A gripper's servo drives two fingers that are geared together. This is the gear on the servo. Depths are from the face of the servo's horn, downward.

The horn is a disc 20 mm across with four M3 threads, 2.5 mm deep, on a 14 mm circle; its middle screw has a head 5.4 mm across, which stands 1.5 mm proud. The driven finger's axis is 27 mm away. It has teeth of module 1.5, 20°, on a 27 mm pitch circle, from 0.7 to 19.3 mm deep, and must turn 1:1. The other finger's axis is also 27 mm away, but its teeth must not be touched: they begin at 9.5 mm.

The servo gives 0.33 N·m while it holds and 1 N·m if it stalls. It moves only 24° in all. Dry, no grease. We need one a year.

A ratio of 1:1 at 27 mm fixes 18 teeth of module 1.5. What remains is the width. The gear must stop before the second finger's teeth at 9.5 mm, or it would drive both fingers and lock. I make it 8.4 mm, which leaves 1.1 mm, and 7.7 mm of it is in mesh.

At stall the tooth force is 1/0.0135 = 74 N. Over 7.7 mm, with a form factor of 0.31, the root sees about 21 MPa, and 7 while holding. PETG bears that, so the gear is printed solid and flat in fine layers, and each tooth bends along them.

Both gears' teeth are thinned for 0.3 mm of backlash in all, because printed flanks vary.

It bolts straight to the horn with four M3 × 8 screws. Counterbores 2.8 mm deep leave 5.6 mm under the heads, which suits the horn's short thread and keeps the heads inside the gear. A 6 mm hole clears the horn's own screw.

The part in build123d (millimetres):

```python
"""Pinion."""

import math
from build123d import *

DOWEL_HOLE = 5.03
DOWEL_FLOOR = 3
MODULE, TEETH, BACKLASH = 1.5, 18, 0.3  # of the pinion and of both fingers
PINION_T = 8.4
HORN_PCD = 14
HORN_GRIP = 5.6
HORN_HOLES = [(x * HORN_PCD / 2, y * HORN_PCD / 2) for x, y in ((1, 0), (0, 1), (-1, 0), (0, -1))]
CLEAR_3 = 3.4
UP = (0, 0, 1)
DOWN = (0, 0, -1)
CUT = Mode.SUBTRACT
STANDING = (Align.CENTER, Align.CENTER, Align.MIN)


def frame(at, way=UP, x=None):
    return Plane(at, x_dir=x, z_dir=way).location


def polar(r, angle):
    return r * math.cos(math.radians(angle)), r * math.sin(math.radians(angle))


def rod(d, length, at=(0, 0, 0), way=UP, mode=Mode.ADD):
    with Locations(frame(at, way)):
        Cylinder(d / 2, length, align=STANDING, mode=mode)


def bore(d, depth, at=(0, 0, 0), way=DOWN, lead=0):
    """A flat-bottomed hole from at, with a lead-in chamfer or countersink of that size."""
    rod(d, depth, at, way, CUT)
    if lead:
        with Locations(frame(at, way)):
            Cone(d / 2 + lead, d / 2, lead, align=STANDING, mode=CUT)


def horn_seat(thick, dowel=False):
    """Holes in a hub that lies on a disc horn at z = 0: the middle one clears the head of the horn's own screw. A dowel, which this gear does without, would get a hole from the far side."""
    bore(6, DOWEL_FLOOR - 1 if dowel else thick, way=UP, lead=0.4)
    if dowel:
        bore(DOWEL_HOLE, thick - DOWEL_FLOOR, (0, 0, thick), lead=0.3)
    for x, y in HORN_HOLES:
        bore(CLEAR_3, thick, (x, y, 0), UP)
        if thick > HORN_GRIP:
            bore(6.2, thick - HORN_GRIP, (x, y, thick))


def gear(first, count):
    """So many involute teeth of 20 degrees, from the angle of the first: the whole wheel, or a sector to its centre."""
    pitch, angles = MODULE * TEETH / 2, [first + k * 360 / TEETH for k in range(count)]
    base, root, tip = pitch * math.cos(math.radians(20)), pitch - 1.25 * MODULE, pitch + MODULE
    involute = lambda r: math.degrees(math.tan(math.acos(base / r)) - math.acos(base / r))
    half = lambda r: math.degrees((math.pi * MODULE - BACKLASH) / 4 / pitch) + involute(pitch) - involute(max(r, base))
    start, gap = max(root, base), 180 / TEETH
    radii = [start + (tip - start) * f for f in (0, 0.15, 0.4, 0.7, 1)]
    with BuildSketch() as wheel:
        with BuildLine():
            for a in angles:
                for side in (-1, 1):
                    Spline(*[polar(r, a + side * half(r)) for r in radii])
                    if start > root:
                        Line(polar(root, a + side * half(root)), polar(start, a + side * half(root)))
                CenterArc((0, 0), tip, a - half(tip), 2 * half(tip))
                if a != angles[-1] or count == TEETH:
                    CenterArc((0, 0), root, a + half(root), 2 * gap - 2 * half(root))
            if count < TEETH:
                Polyline(polar(root, angles[-1] + half(root)), (0, 0), polar(root, angles[0] - half(root)))
        make_face()
    return wheel.sketch


with BuildPart() as pinion:  # it hangs under the horn, z down
    extrude(gear(0, TEETH), amount=PINION_T, dir=UP)
    horn_seat(PINION_T)

result = pinion.part
```
